The outer side of a hand controller's shoulder needs a cover that comes off for service. Underneath are the nut of the arm's shaft and two cable bundles, which leave the hollow shaft and bend over into the arm.

Datum is the flat face of the arm's round hub, 112 mm in diameter. Near the axis the cables rise to 7.2 mm above it. Recesses in the hub's face reach out to radius 52 and must be closed. Three M3 threads are ready, equally spaced on a 97 mm circle. The cover swings with the arm through 120° and carries no load, but the operator's sleeve may brush it. Dry cabin; 30 pieces a year.

Everything under it is arranged round one axis, so the cap is turned from a sawn disc of 6061, hollowed behind, then drilled.

A flange of 109 mm diameter closes the recesses with 2.5 mm of overlap and stays 1.5 mm inside the hub's edge. It is 4.5 mm thick and has three 3.4 mm holes on the 97 mm circle. Inside the ring of screws the cap rises to 9.5 mm as a boss 88 mm across. With a 2 mm roof, that leaves 7.5 mm inside, just over the 7.2 that the cables need.

The boss has a 3 mm wall. The heads of button screws, 1.65 mm high, stay well below its top, so a sleeve slides over them. For the same reason the outer edges are rounded, 3 mm on the boss and 2.5 on the flange.

The part in build123d (millimetres):

```python
"""Shoulder cap."""

import math
from build123d import *

CLEAR = {2: 2.4, 2.5: 2.9, 3: 3.4, 4: 4.5, 5: 5.5}  # ISO 273 medium
CAP_R, CAP_BOSS_R, CAP_FLANGE, CAP_H, CAP_SCREW_R, CAP_SCREW_ANGLE = 54.5, 44, 4.5, 9.5, 48.5, 113
ADD = Mode.ADD
CUT = Mode.SUBTRACT
Z = Vector(0, 0, 1)
STANDING = (Align.CENTER, Align.CENTER, Align.MIN)


def polar(radius, angle, centre=(0, 0)):
    return centre[0] + radius * math.cos(math.radians(angle)), centre[1] + radius * math.sin(math.radians(angle))


def circle_of(radius, count, first=0, centre=(0, 0)):
    return [polar(radius, first + 360 * k / count, centre) for k in range(count)]


CAP_SCREWS = circle_of(CAP_SCREW_R, 3, CAP_SCREW_ANGLE)


def on(axis, at, points):
    """The points of a plane square to an axis, in space."""
    return [{"x": (at, u, v), "y": (u, at, v), "z": (u, v, at)}[axis] for u, v in points]


def outline(*points, mode=ADD):
    area = sum(a[0] * b[1] - b[0] * a[1] for a, b in zip(points, points[1:] + points[:1]))
    Polygon(*(points if area > 0 else points[::-1]), align=None, mode=mode)


def round_off(sketch, points, radius):
    """Rounds the corners of a sketch that lie nearest the points."""
    fillet([sketch.vertices().sort_by_distance((*p, 0))[0] for p in points], radius)


def mouths(points, into, depth=0):
    return Locations(*(Location(Plane(Vector(p) + into * depth, z_dir=into)) for p in points))


def bored(points, into, d, depth, lead_in=0, mode=CUT):
    with mouths(points, into):
        Cylinder(d / 2, depth, align=STANDING, mode=mode)
        if lead_in:
            Cone(d / 2 + lead_in, d / 2, lead_in, align=STANDING, mode=CUT)


def half_section(profile):
    """The section of a turned piece: corners (r, z), (r, z, chamfer) or (r, z, 0, radius)."""
    with BuildSketch() as section:
        outline(*(p[:2] for p in profile))
        for p in profile:
            if len(p) == 3:
                chamfer(section.vertices().sort_by_distance((*p[:2], 0))[0], p[2])
            if len(p) == 4:
                round_off(section, [p[:2]], p[3])
    return Plane.XZ * section.sketch.face()


def turned(profile):
    revolve(half_section(profile), Axis.Z)


CAP = [(0, CAP_H - 2), (CAP_BOSS_R - 3, CAP_H - 2, 0, 1), (CAP_BOSS_R - 3, 0), (CAP_R, 0), (CAP_R, CAP_FLANGE, 0, 2.5), (CAP_BOSS_R, CAP_FLANGE, 0, 1), (CAP_BOSS_R, CAP_H, 0, 3), (0, CAP_H)]

with BuildPart() as cap:
    turned(CAP)
    bored(on("z", 0, CAP_SCREWS), Z, CLEAR[3], CAP_FLANGE)

result = cap.part
```
